Each end of a three-pole switch is closed and carried on the cabinet's back plate by one of these, interchangeable between ends; that makes 40,000 a year, for indoor use. Measured from the shaft axis, the switch's end face is 97 mm square, with a recess 79 mm front to back and 85 mm high whose loose sprung parts must stay in; at one end its spring channels reach 43.8 mm above and below the axis; a 24 mm shaft turns through the middle, M5 studs stand 37 mm above and below, and the back plate lies 99.5 mm behind, with M6 holes 25 mm above and below and 13.5 mm outboard of the end face. It also takes an M8 earth bolt between switch and plate, may reach 33 mm outboard, and bears its share of a 578 N vertical cable pull at the nearest pole, 578 × 136.5 / 173 = 456 N, 31 mm in front of the axis.

A bent L does all of this: an upright that covers the end face and a foot on the back plate. It is 2 mm DC01, pierced, trimmed and bent in a progressive die, then zinc plated.

The upright is 89.5 mm high, so it overlaps the 85 mm recess by just over 2 mm and the spring channels by just under 1 mm above and below, and keeps the sprung parts in. A 26 mm hole leaves 1 mm round the shaft. The holes are symmetrical about mid-height, so the same piece fits either end.

The foot turns outward, to where the M6 holes are. Its 7 mm slots are open at the outer edge. A 12 mm washer at 13.5 mm stays 3.5 mm clear of the bend. The 8.5 mm earth hole lies 78 mm behind the axis, 29.5 mm behind the switch's body, which leaves room for nut and lug.

The cable pull tips the bracket and loads one foot bolt with 456 × 130.5 / 50 = 1.2 kN. The foot's stiffness there needs a pull test.

The model, in FreeCAD:

```python
"""Bracket. The origin is on the shaft axis at the switch's end face; X points to the front, Y up and Z outboard."""

import FreeCAD as App
import Part
from FreeCAD import Vector

BODY_R = 6
HALF_LENGTH = 86.5
STUD_AT = 37
SHEET, BRACKET_H, BRACKET_FRONT, PLATE, OVER_FEET, BEND_R = 2, 89.5, 47, 99.5, 212, 2
MOUNT_X, MOUNT_Z, SLOT = 200, 50, 7
SHAFT_HOLE = 26
STUD_HOLE = 5.5
EARTH_AT = 78
EARTH_HOLE = 8.5

FOOT = OVER_FEET / 2 - HALF_LENGTH
BRACKET_HOLES = [(0, 0, SHAFT_HOLE), (0, STUD_AT, STUD_HOLE), (0, -STUD_AT, STUD_HOLE), (-EARTH_AT, 0, EARTH_HOLE)]


def bend(x, z, radius):
    """A quarter arc about (x, z), from straight below it to its -x side."""
    c = radius * 0.5 ** 0.5
    return Part.Arc(point(x, z - radius), point(x - c, z - c), point(x - radius, z)).toShape()


def point(x, z):
    """A point of the bracket's edge view."""
    return Vector(x, -BRACKET_H / 2, z)


# The edge view of the bent strip
bend_x, bend_z = SHEET + BEND_R - PLATE, SHEET + BEND_R
profile = Part.Wire([
    Part.makeLine(point(BRACKET_FRONT, 0), point(bend_x, 0)),
    bend(bend_x, bend_z, BEND_R + SHEET),
    Part.makeLine(point(-PLATE, bend_z), point(-PLATE, FOOT)),
    Part.makeLine(point(-PLATE, FOOT), point(SHEET - PLATE, FOOT)),
    Part.makeLine(point(SHEET - PLATE, FOOT), point(SHEET - PLATE, bend_z)),
    bend(bend_x, bend_z, BEND_R),
    Part.makeLine(point(bend_x, SHEET), point(BRACKET_FRONT, SHEET)),
    Part.makeLine(point(BRACKET_FRONT, SHEET), point(BRACKET_FRONT, 0)),
])
bracket = Part.Face(profile).extrude(Vector(0, BRACKET_H, 0))

# Round the front corners of the upright and the outer corners of the foot
front = [e for e in bracket.Edges
         if abs(e.CenterOfMass.x - BRACKET_FRONT) < 1e-4 and abs(e.Length - SHEET) < 1e-4]
bracket = bracket.makeFillet(BODY_R, front)
top = [e for e in bracket.Edges
       if abs(e.CenterOfMass.z - FOOT) < 1e-4 and abs(e.Length - SHEET) < 1e-4]
bracket = bracket.makeFillet(SHEET, top)

for x, y, d in BRACKET_HOLES:
    bracket = bracket.cut(Part.makeCylinder(d / 2, SHEET + 2, Vector(x, y, -1)))

# Mounting slots, open at the outer edge of the foot
slot_x = -PLATE - 1
slot_z = FOOT - (OVER_FEET - MOUNT_X) / 2
slot_top = FOOT + 1
for y in (-MOUNT_Z / 2, MOUNT_Z / 2):
    left, right = y - SLOT / 2, y + SLOT / 2
    outline = Part.Wire([
        Part.Arc(Vector(slot_x, left, slot_z),
                 Vector(slot_x, y, slot_z - SLOT / 2),
                 Vector(slot_x, right, slot_z)).toShape(),
        Part.makeLine(Vector(slot_x, right, slot_z), Vector(slot_x, right, slot_top)),
        Part.makeLine(Vector(slot_x, right, slot_top), Vector(slot_x, left, slot_top)),
        Part.makeLine(Vector(slot_x, left, slot_top), Vector(slot_x, left, slot_z)),
    ])
    bracket = bracket.cut(Part.Face(outline).extrude(Vector(SHEET + 2, 0, 0)))

result = bracket
Part.show(result)
```
